Behind the last plywood frame of a small jet aircraft, a nozzle runs at up to 680 °C. A wall between them has to carry the nozzle and shield the wood.

From the jet's axis:
- Jet pipe, 84 mm outside, passes at the centre; an air pipe of 16 mm passes 72 mm above.
- Nozzle: four M4 screws at 66 mm to each side, 22 above and below, on ceramic spacers
- Plywood frame: four M4 screws at 70 mm to each side, 45 above and below, on 8 mm ceramic spacers
- A metal cowl, 172 mm wide, is welded along the top edge: 90 mm up in the middle, 73 at the sides.
- The bottom edge is level with the belly's outside, about 84 mm down in the middle and 68 at the sides. The belly's skin ends 7 mm ahead of the wall.
- Insulating felt will cover the rear face.
- The deflected jet pushes the nozzle up or down with about 45 N. The jet pipe is welded to the nozzle and guided at its front, 0.6 m ahead of the wall, so it takes the moment of that push.

Each gram here costs nearly another in nose ballast. Two a year.

Heat rules out aluminium, and mass speaks against stainless steel. The wall has about 20,800 mm² at 1.5 mm thick: 141 g in titanium, 246 g in stainless. Titanium also conducts heat poorly, and a titanium cowl can be welded to it. For two a year it is laser-cut flat, with no bends.

The jet pipe has a 90 mm hole, 3 mm clear all round, so that it can grow and never touches. The air pipe has 1 mm all round. Between these two holes 18 mm of metal is left, and 8.6 mm above the upper one.

The nozzle's screws and the frame's screws are separate sets, 23 mm apart. The wall can therefore stay on the nozzle and come off the frame with it as one unit. All eight holes are 4.5 mm, the medium fit for M4.

The model, in FreeCAD:

```python
"""Firewall. Carries the nozzle on ceramic standoffs, and stands off the nozzle frame on four more, so that air washes the wood."""

import math

import FreeCAD as App
import Part
from FreeCAD import Vector

SWEEP = 47
JOINT_X = 570  # where the outer wings come off
APEX_Y, JOINT_TE = 2540, 2030  # trailing edge at the centreline and the joint
SKIN = 0.9
SEAM = 0.08  # half the glue line between two skins
NOSE_LAND, TAIL_LAND = 3, 1  # from the outline to the mould line, along the chord
STATIONS = (0, 0.005, 0.02, 0.06, 0.12, 0.2, 0.3, 0.42, 0.55, 0.7, 0.82, 0.92, 1)  # fractions of the chord
LOWER = {  # x: depths at the stations
    0: (0, 18, 37, 65, 94, 125, 154, 171, 166, 130, 86, 42, 0),
    100: (0, 17, 35, 62, 91, 122, 150, 165, 159, 122, 77, 33, 0),
    200: (0, 15, 30, 54, 78, 102, 123, 135, 130, 96, 53, 21, 0),
    300: (0, 14, 28, 49, 70, 89, 104, 111, 103, 72, 40, 16, 0),
    430: (0, 13, 25, 43, 60, 75, 85, 87, 77, 53, 30, 13, 0),
    JOINT_X: (0, 13, 25, 40, 53, 63, 68, 66, 56, 39, 24, 11, 0),
}
THICK_PLY = 6
NOZZLE_FRAME_Y = 2085
PIPE_D = 16
JET_D = 84
FIREWALL_W = 172
FIREWALL_T = 1.5
FIREWALL_OFF = 8
FIREWALL_BOLTS = (70, 45)
COWL_Z = 90
COWL_R = 230
COWL_SLOPE = 10.5
FLANGE_BOLTS = (66, 22)
FEED_Z = 72
BOTH = (1, -1)


def cos(degrees):
    return math.cos(math.radians(degrees))


def tan(degrees):
    return math.tan(math.radians(degrees))


def spline(knots, values):
    """The natural cubic through the values, as a function."""
    n, h = len(knots), [b - a for a, b in zip(knots, knots[1:])]
    upper, right, bend = [0] * n, [0] * n, [0] * n
    for i in range(1, n - 1):
        pivot = 2 * (h[i - 1] + h[i]) - h[i - 1] * upper[i - 1]
        upper[i] = h[i] / pivot
        right[i] = (6 * ((values[i + 1] - values[i]) / h[i] - (values[i] - values[i - 1]) / h[i - 1]) - h[i - 1] * right[i - 1]) / pivot
    for i in range(n - 2, 0, -1):
        bend[i] = right[i] - upper[i] * bend[i + 1]

    def at(t):
        i = min(max(sum(knot <= t for knot in knots) - 1, 0), n - 2)
        a, b = (knots[i + 1] - t) / h[i], (t - knots[i]) / h[i]
        return a * values[i] + b * values[i + 1] + ((a**3 - a) * bend[i] + (b**3 - b) * bend[i + 1]) * h[i] ** 2 / 6

    return at


def leading(x):
    return x * tan(SWEEP)


def trailing(x):
    return APEX_Y + (JOINT_TE - APEX_Y) * x / JOINT_X


def ordinates(x):
    column = [spline(list(LOWER), [row[k] for row in LOWER.values()])(x) for k in range(len(STATIONS))]
    return spline([math.sqrt(s) for s in STATIONS], column)


def height(x, y):
    """z of the lower skin's inside over a point of the plan."""
    front, rear = leading(x) + NOSE_LAND, trailing(x) - TAIL_LAND
    u = math.sqrt(min(max((y - front) / (rear - front), 0), 1))
    return -(ordinates(x)(u) + SEAM)


FIREWALL_Y = NOZZLE_FRAME_Y + THICK_PLY / 2 + FIREWALL_OFF


def holes(d, *centres):
    return [Part.makeCylinder(d / 2, FIREWALL_T + 2, Vector(x, y, -FIREWALL_T / 2 - 1)) for x, y in centres]


def four(x, z):
    return [(i * x, j * z) for i in BOTH for j in BOTH]


COWL_Y = FIREWALL_Y - 0.5
COWL_ARC = math.degrees(math.asin(FIREWALL_W / 2 / COWL_R))  # to each side


def firewall_outline(rear):
    """Under the cowl at that y, and down to the outside of the lower skin."""
    half, crown = FIREWALL_W / 2, COWL_Z - (rear - COWL_Y) * tan(COWL_SLOPE)
    shoulder, chine = crown - COWL_R * (1 - cos(COWL_ARC)) / cos(COWL_SLOPE), height(half, rear) - SKIN
    z = -FIREWALL_T / 2
    points = [
        Vector(-half, shoulder, z),
        Vector(-half, chine, z),
        Vector(0, height(0, rear) - SKIN, z),
        Vector(half, chine, z),
        Vector(half, shoulder, z),
    ]
    top = Part.Arc(points[-1], Vector(0, crown, z), points[0]).toShape()
    sides = [Part.LineSegment(a, b).toShape() for a, b in zip(points, points[1:])]
    return Part.Face(Part.Wire([top] + sides))


NOZZLE_BOLTS = four(*FLANGE_BOLTS)

plate = firewall_outline(FIREWALL_Y + FIREWALL_T).extrude(Vector(0, 0, FIREWALL_T))
result = plate.cut(
    holes(JET_D + 6, (0, 0))
    + holes(PIPE_D + 2, (0, FEED_Z))
    + holes(4.5, *NOZZLE_BOLTS, *four(*FIREWALL_BOLTS))
)
Part.show(result)
```
